This panel closes the front of a drone's flat hub and carries the range finder. Take the middle of the panel as the origin.

- Hub plates above and below, 1.9 mm thick with 44 mm between them. Each has two slots, 10.8 × 3.3 mm, centred 22 mm left and right.
- Arm fittings on both sides leave 77 mm of width.
- A hood over the range finder takes two 2.9 mm tapping screws from behind, 29 mm left and right at mid-height.
- The range finder is stuck to the front face; its 3 mm lead goes back through the middle.
- Live 44 V leads run behind the panel.
- It should drop into place before the top plate goes on, and lift out when that comes off.
- Rain and chemical mist; 120 a year.

Two plates with slots can hold a panel without any screws of its own, so I give it tabs. The material should insulate, because live leads lie behind it, and should not mind water. Phenolic laminate 3 mm thick does both, and a router cuts it from sheet with no tooling.

The body is 76 × 43.8 mm, 0.2 mm less than the space between the plates. Four tabs, 10 mm wide, make it 47.4 mm high overall, so their tips stay 0.2 mm below the plates' outer faces. Their corners are chamfered by 0.5 mm to find the slots. A round cutter would leave a fillet beside each tab and hold the panel off the plate; small round reliefs of 1.3 mm radius remove it.

The hood's screws get 3.4 mm holes, and the lead an 8 mm hole.

The model, in CadQuery:

```python
"""Front panel, drawn flat: x runs across, y up and z to the front, from the middle of the back face."""

import cadquery as cq

CLEAR = {3: 3.4, 4: 4.5, 5: 5.5}
PLATE_T = 1.9
PANEL_T = 3
HUB_IN = 22  # from the panel's mid-height to each plate
HUB_OUT = HUB_IN + PLATE_T
PANEL_W = 76
TAB_AT, TAB_W, TAB_RELIEF, TAB_LEAD = 22, 10, 1.3, 0.5
HOOD_SCREW_X = 29


def panel_quarter():
    edge_y = HUB_IN - 0.1
    tab_y = HUB_OUT - 0.2
    x0, x1 = TAB_AT - TAB_W / 2, TAB_AT + TAB_W / 2
    return (
        cq.Workplane("XY")
        .lineTo(0, edge_y)
        .lineTo(x0 - 2 * TAB_RELIEF, edge_y)
        .threePointArc((x0 - TAB_RELIEF, edge_y - TAB_RELIEF), (x0, edge_y))
        .lineTo(x0, tab_y - TAB_LEAD)
        .lineTo(x0 + TAB_LEAD, tab_y)
        .lineTo(x1 - TAB_LEAD, tab_y)
        .lineTo(x1, tab_y - TAB_LEAD)
        .lineTo(x1, edge_y)
        .threePointArc((x1 + TAB_RELIEF, edge_y - TAB_RELIEF), (x1 + 2 * TAB_RELIEF, edge_y))
        .lineTo(PANEL_W / 2, edge_y)
        .lineTo(PANEL_W / 2, 0)
        .close()
        .extrude(PANEL_T)
    )


FRONT_CABLE_HOLE = 8

panel = (
    panel_quarter()
    .mirror("YZ", union=True)
    .mirror("XZ", union=True)
    .faces(">Z")
    .workplane(origin=(0, 0, 0))
    .pushPoints([(-HOOD_SCREW_X, 0), (HOOD_SCREW_X, 0)])
    .hole(CLEAR[3])
    .faces(">Z")
    .workplane(origin=(0, 0, 0))
    .hole(FRONT_CABLE_HOLE)
)

result = panel
```
